- Closes the open rear of a printer's frame, so that hands and offcuts stay out. The wiring inside should be visible without taking it off.
- The frame's rear is 1040 mm wide and 120 high; the panel covers it and does not stand proud of its outline.
- It bears on the ends of two aluminium side members, each 40 wide and 120 high. From the middle of the rear, M8 threads lie at 500 mm to either side, 40 mm above and below centre.
- An aluminium cross member runs 10 mm inside the panel, behind its lowest 40 mm.
- An aluminium profile, 20 mm high and 40 deep, lies across the top of the side members, flush with their ends. Its underside is level with the panel's upper edge, and has a slot for M5 nuts 10 mm in from the rear.
- Only a hand or a knee leans on it. Up to 10 mm of thickness is free.
- Indoors, 15 to 30 °C. 200 a year.

Seeing the wiring rules out sheet metal, so this is tinted acrylic, 8 mm thick, laser cut to 1040 x 120 with 2 mm corners. It needs no bending and no tool.

Over a metre even such a strip gives. When someone leans on it, its lower part meets the cross member after 10 mm; the upper edge can give more. Bent that far between the side members, which hold its ends flat 960 mm apart, it sees only about 24 x 3000 x 4 x 10 / 960² = 3.1 MPa.

Keeping hands out sets the thickness, because nothing backs the upper edge, 80 mm above the cross member. In 3 mm acrylic the lower part soon meets the cross member, and a push of 20 N on the upper edge twists it in by about 20 x 80² x 480 / (2 x 1100 x 1080) = 26 mm more: a hand can follow through a gap of some 35 mm. In 8 mm the same push bends the panel by 20 x 960³ / (192 x 3000 x 5120) = 6 mm and twists its edge in by 20 x 60² x 480 / (2 x 1100 x 20480) = 0.8 mm. That is about 7 mm, less than the panel's own thickness, so no gap opens under the top profile.

The frame's designer is asked for M8 x 20 screws in place of M8 x 16. Through a 1.6 mm washer and the panel they reach 10.4 mm into the side members' threads; the shorter ones would reach only 6.4 mm.

What could crack it is heat. Acrylic grows about 47 millionths per kelvin more than the aluminium frame, or 0.7 mm between the outer holes over 15 K. The four holes are therefore 10 mm for M8 screws. That gives 1 mm of play all round at each end, and the sheet can move without pulling on its screws.

The model, in OpenSCAD:

```openscad
// Rear panel.

$fn = 96;

FRAME_W = 1040;
CELL = 40;
SIDE_H = 3 * CELL;
SIDE_Y = (FRAME_W - CELL) / 2;
PANEL_T = 8;  // at 3, a hand can push the upper edge in and follow it
CORNER_R = 2;
HOLE_D = 10;
BOTH = [-1, 1];
eps = 0.01;

module rounded_rectangle(w, h, r) {
    offset(r = r)
        square([w - 2 * r, h - 2 * r], center = true);
}

difference() {
    linear_extrude(height = PANEL_T)
        rounded_rectangle(FRAME_W, SIDE_H, CORNER_R);

    for (i = BOTH, j = BOTH)
        translate([i * SIDE_Y, j * CELL, -eps])
            cylinder(d = HOLE_D, h = PANEL_T + 2 * eps);
}
```
